A guide roller hangs under a flat lug on a fixed pin. One M8 bolt in the pin's end clamps pin head, bearing inner rings, this part and the lug together.

- Pin: 11.98 mm diameter.
- Bearing inner ring: 17.1 mm over its shoulder. The turning outer ring begins just outside that.
- From the inner ring's face to the lug's underside: 5.65 mm.
- The roller's body ends 2 mm above the inner ring's face, with a 25 mm opening round the pin, and must not touch the lug.
- Clamp force: about 10 kN.
- Indoor use, no maintenance. Four rollers per vehicle, 1,200 pieces a year.

This ring passes the bolt's force from the lug to the inner ring and keeps the roller's body off the lug. At 5.65 mm long it leaves 3.65 mm between them.

The outside can be no more than the inner ring's shoulder, or it would rub on the turning parts. I take 16 mm, with a bore of 12.2 mm that slips over the pin. The area is then 84 mm², and 10 kN gives 119 MPa. A plastic ring would creep under that and loosen the bolt, so I choose stainless 303. It cuts freely and needs no coating.

The part is turned, drilled and parted from bar. Both faces must be parallel, because they square the roller's pin to the lug.

The model, in build123d:

```python
"""Roller spacer."""

from build123d import *

ROLLER_BEARING, ROLLER_BEARING_Z = (12, 28, 8), 5  # 6001
LUG_T = 6.35
BASE_Z = 33


def outline(points, mode=Mode.ADD):
    """A polygon, wound so that its face looks up."""
    turn = sum(a[0] * b[1] - a[1] * b[0] for a, b in zip(points, [*points[1:], points[0]]))
    return Polygon(*(points if turn > 0 else points[::-1]), align=None, mode=mode)


def turned(profile):
    """A body of revolution about z, from its points (radius, z)."""
    with BuildPart() as body:
        with BuildSketch(Plane.XZ):
            outline(profile)
        revolve(axis=Axis.Z)
    return body.part


def ring(bore, outside, length, start=0):
    return turned([(bore / 2, start), (outside / 2, start), (outside / 2, start + length), (bore / 2, start + length)])


ROLLER_SEAT_Z = ROLLER_BEARING_Z + 2 * ROLLER_BEARING[2]
ROLLER_SPACER = (12.2, 16, BASE_Z - LUG_T - ROLLER_SEAT_Z)

result = ring(*ROLLER_SPACER)
```
